The body of an 80 mm three-jaw chuck for a rotary table. Millimetres, heights from the back face; jaws at 0°, pinions at 60°, mounting screws at 90°, each three times.

- Back plate: spigot 56 x 3; three M6 on a 67 circle, screwed from the front, the heads sunk.
- Scroll: bore 30, outside 54.6, face at 32.25; inserted from behind.
- Cover: 54.8 across, from 3.5 to 6.5, three M3 x 8 on a 24 circle.
- Pinions: axis at 16.5, journal 20.92 from radius 28 outward, teeth from 21, pilot 4.9 in to 10.5. An M5 stud from behind holds each at radius 33.5.
- Jaws: 10.96 wide, undersides at 30, side grooves from 35 to 40.5, waist 5.8. They slide out at the rim.

Each jaw grips with 3.3 kN, up to 58 high. 12 mm bar passes through. Coolant. 1,500 yearly.

Ductile iron has the strength for the jaw tongues and still slides well under jaws and scroll. Continuously cast bar needs no pattern; the body is turned, the guideways milled and the pinion seats reamed in a jig.

It is 80 mm across and 43 mm high. A hub in one piece with it, 29.96 mm across with a 16 mm bore, carries the scroll, and a ceiling at 32.3 backs it. The guideways are 11 mm wide and open at both ends, so the cutter runs through.

Tongues 2.5 mm deep and 5.46 mm high hold the jaws down. Gripping at height 58, a jaw tilts with 3.3 kN x 27 mm = 89 N m. Spread over some 22 mm of guideway, that shears the worst end of the tongues at about 100 MPa.

The pinion seats are 21 mm across and stop at radius 21. Three millimetres of iron remain between each seat and the next mounting screw's hole.

The model, in OpenSCAD:

```openscad
// Chuck body.

$fn = 192;

EPS = 0.01;
RUN = 0.04;
SMALL_EDGE = 0.3;
EDGE = 0.5;
CHUCK_D = 80;
CHUCK_H = 43;
CHUCK_BORE = 16;
CHUCK_EDGE = 0.8;
REGISTER_D = 56;
RECESS_H = 3.5;
BOLT_CIRCLE = 67;
BOLT_AT = 90;
BOLT_HOLE = 6.4;
BOLT_HEAD = 10.5;
BOLT_SINK = 6.5;
ROOM_D = 55;
CEILING = 32.3;
CHUCK_HUB_D = 30;
COVER_T = 3;
COVER_CIRCLE = 24;
COVER_M = 3;
COVER_TAP = 8;
WAY_W = 11;
WAIST_W = 6;
WAY_FLOOR = 29.5;
TONGUE_Z = 35;
TONGUE_H = 5.5;
BEVEL_FROM = 21;
PILOT_D = 5;
STUD_M = 5;
PINION_Z = 16.5;
PINION_AT = 60;
PINION_D = 21;
HUB_END = RECESS_H + COVER_T;
OUTWARD = [0, 90, 0];

r = CHUCK_D / 2;

function xy(corner) = [corner[0], corner[1]];
function toward(p, q, size) = p + (q - p) * size / norm(q - p);

// Turns each [x, y, size] among the [x, y] corners into a chamfer.
function chamfered(corners) = let (n = len(corners)) [
    for (k = [0 : n - 1])
        let (p = xy(corners[k]), size = corners[k][2])
        each len(corners[k]) == 3
            ? [toward(p, xy(corners[(k + n - 1) % n]), size),
               toward(p, xy(corners[(k + 1) % n]), size)]
            : [p]
];

// A solid of revolution about z, from [diameter, z] and [diameter, z, chamfer] corners.
module turned(corners) {
    rotate_extrude()
        polygon(chamfered([
            for (c = corners) len(c) == 3 ? [c[0] / 2, c[1], c[2]] : [c[0] / 2, c[1]]
        ]));
}

// Three places around z.
module polar(radius, start = 0) {
    for (k = [0 : 2])
        rotate(start + 120 * k)
            translate([radius, 0, 0])
                children();
}

// A guideway with its two tongues.
module way() {
    rotate([90, 0, 90])
        linear_extrude(r + EPS) {
            difference() {
                translate([-WAY_W / 2, WAY_FLOOR])
                    square([WAY_W, CHUCK_H]);
                for (side = [-1, 1])
                    translate([side * WAIST_W, TONGUE_Z + TONGUE_H / 2])
                        square([WAIST_W, TONGUE_H - RUN], center = true);
            }
            for (side = [-1, 1])
                translate([side * WAY_W / 2, CHUCK_H])
                    circle(EDGE, $fn = 4);
        }
}

module bolt_hole() {
    translate([0, 0, -EPS])
        cylinder(d = BOLT_HOLE, h = CHUCK_H);
    translate([0, 0, CHUCK_H - BOLT_SINK])
        cylinder(d = BOLT_HEAD, h = BOLT_SINK + EPS);
    translate([0, 0, CHUCK_H - BOLT_SINK / 2])
        cylinder(r1 = BOLT_HEAD / 2 + SMALL_EDGE - BOLT_SINK / 2,
                 r2 = BOLT_HEAD / 2 + SMALL_EDGE + EPS,
                 h = BOLT_SINK / 2 + EPS);
}

module pinion_hole() {
    translate([CHUCK_BORE / 2 - 2, 0, PINION_Z])
        rotate(OUTWARD)
            cylinder(d = PILOT_D, h = r - CHUCK_BORE / 2 + 2);
    translate([BEVEL_FROM, 0, PINION_Z])
        rotate(OUTWARD)
            cylinder(d = PINION_D, h = r - BEVEL_FROM + EPS);
}

difference() {
    turned([
        [CHUCK_BORE, HUB_END],
        [CHUCK_HUB_D - RUN, HUB_END, EDGE],
        [CHUCK_HUB_D - RUN, CEILING],
        [ROOM_D, CEILING],
        [ROOM_D, RECESS_H],
        [REGISTER_D, RECESS_H],
        [REGISTER_D, 0, EDGE],
        [CHUCK_D, 0, CHUCK_EDGE],
        [CHUCK_D, CHUCK_H, CHUCK_EDGE],
        [CHUCK_BORE, CHUCK_H]
    ]);
    polar(0)
        way();
    polar(BOLT_CIRCLE / 2, BOLT_AT)
        bolt_hole();
    polar(0, PINION_AT)
        pinion_hole();
    polar(BOLT_CIRCLE / 2, PINION_AT)
        translate([0, 0, -EPS])
            cylinder(d = STUD_M, h = PINION_Z + EPS);
    polar(COVER_CIRCLE / 2)
        translate([0, 0, HUB_END - EPS])
            cylinder(d = COVER_M, h = COVER_TAP + EPS);
}
```
